- Rollers enter a crossed roller bearing through a radial hole in its outer ring. This part closes the hole and completes the raceway there. Radii count from the bearing's axis.
- The hole is 5.5 mm across and runs from the ring's bore at radius 26.8 to its outside at radius 35. A housing fits closely round the outside.
- The raceway is a 90° vee for 3.5 mm rollers on a 53 mm circle, central in the hole. Rollers must cross the joint without a step.
- One roller at a time presses on it with up to 210 N, at 45° to the hole.
- A 2 mm dowel, parallel to the bearing's axis at radius 31, holds it.
- Grease must not leak past.
- The fitter must be able to line it up, and to draw it again to change rollers.
- 5,000 a year.

It is a piece of raceway, so it gets raceway steel: 100Cr6, turned from bar, hardened and ground. The vee is rough-milled first, then finished in the ring with the dowel in place. That removes any step, and it ties each plug to its own ring.

The body is ground to 5.495 mm. The 0.005 mm of play lets it slide and still holds grease. It is 8 mm long and ends 0.2 mm below the ring's outside, so it can't touch the housing.

The dowel's cross hole leaves 1 mm of steel to the root of the vee.

The outer end has an M2.5 thread for a puller, 1.5 mm deep, cut with a bottoming tap in a flat-bottomed hole 2.05 mm across and 2.3 mm deep. Its three turns are enough to draw a plug that slides, and 0.5 mm of steel is left to the dowel's hole. A thread 2 mm deep with 1 mm of drilled hole under it would go to radius 31.8 and break 0.2 mm into the dowel's hole, which would open a way out for grease past the dowel. A slot 0.8 mm wide and 0.4 mm deep runs in line with the vee, so a screwdriver turns the plug to its place and the fitter can see whether the vee is in line. But the slot looks the same half a turn round, and there a vee that is 0.01 mm off the hole's middle stands 0.02 mm off the ring's vee, which is a step. So the outer end has a 0.5 mm dot on one side of the slot, drilled before the plug is hardened and its vee finished, and always turned to the face where the dowel goes in.

CAD program (build123d, mm):

```python
"""Loading plug. Lies along x, with its middle at z = 7.8; z is the bearing's axis. Its tip is a part of the outer raceway, and its ground fit keeps the grease in."""

import math
from build123d import *

UNIT_D = 70  # outside of the bearing's outer ring, h7
EDGE = 0.3  # chamfer on outer edges and lead-ins
BREAK = 0.15  # chamfer on hole mouths and thin edges
PILOT_PLAY = 0.005  # comes off the plug, which is ground like its hole
TAP_DRILL = {2: 1.6, 2.5: 2.05, 3: 2.5}  # ISO metric coarse
TAP_RUN_OUT = 0.8  # drilled depth under a blind thread, flat-bottomed to stay clear of the dowel's hole
RACE_D, RACE_Z = 53, 7.8  # the rollers' circle
RACE_GAP = 0.6  # between the rings
RELIEF_W = 0.8  # the grinding wheel's run-out at the root of each vee
ROLLER_D = 3.5
PLUG_D, PLUG_SUNK = 5.5, 0.2
PULLER, PULLER_THREAD_L = 2.5, 1.5  # the plug's thread for a puller
PLUG_SLOT_L = 0.4  # a driver's slot in line with its vee
DOT_D, DOT_L, DOT_OFF = 0.5, 0.2, 1.9  # marks the slot's side toward the face where the dowel goes in
PIN_D = 2
PIN_PCD = 62
VEE = ROLLER_D / math.sqrt(2)  # from the rollers' circle to the root of a 90 degree vee
OUTER_BORE = RACE_D + RACE_GAP
PLUG_END = UNIT_D / 2 - PLUG_SUNK


def ring_section(*corners):
    """Half of a ring's cross-section, from corners given as (diameter, height)."""
    with BuildSketch(Plane.XZ) as sketch:
        with BuildLine():
            Polyline(*[(d / 2, z) for d, z in corners], close=True)
        make_face()
    return sketch.sketch


def raceway(side):
    """The vee in the outer (1) or the inner (-1) ring."""
    root, neck = RACE_D + side * 2 * VEE, RACE_D + side * (2 * VEE - RELIEF_W)
    low, high = RACE_Z - RELIEF_W / 2, RACE_Z + RELIEF_W / 2
    return ring_section((RACE_D, RACE_Z - VEE), (neck, low), (root, low), (root, high), (neck, high), (RACE_D, RACE_Z + VEE))


def blind_thread(size, length):
    """A tapped hole down from the current locations, plain at its major diameter."""
    CounterSinkHole(size / 2, size / 2 + BREAK, length, 90)
    Hole(TAP_DRILL[size] / 2, length + TAP_RUN_OUT)


with BuildPart() as plug:
    with BuildSketch(Plane.YZ.offset(PLUG_END)):
        with Locations((0, RACE_Z)):
            Circle((PLUG_D - PILOT_PLAY) / 2)
    extrude(amount=OUTER_BORE / 2 - PLUG_END)
    chamfer(plug.edges().sort_by(Axis.X)[-1], EDGE)
    revolve(raceway(1), Axis.Z, mode=Mode.SUBTRACT)
    with Locations(Location((PLUG_END, 0, RACE_Z), (0, 90, 0))):
        blind_thread(PULLER, PULLER_THREAD_L)
        Box(RELIEF_W, PLUG_D, 2 * PLUG_SLOT_L, mode=Mode.SUBTRACT)
    with Locations(Location((PLUG_END, 0, RACE_Z - DOT_OFF), (0, 90, 0))):
        Hole(DOT_D / 2, DOT_L)
    with Locations((PIN_PCD / 2, 0, RACE_Z)):
        Hole(PIN_D / 2)

result = plug.part
```
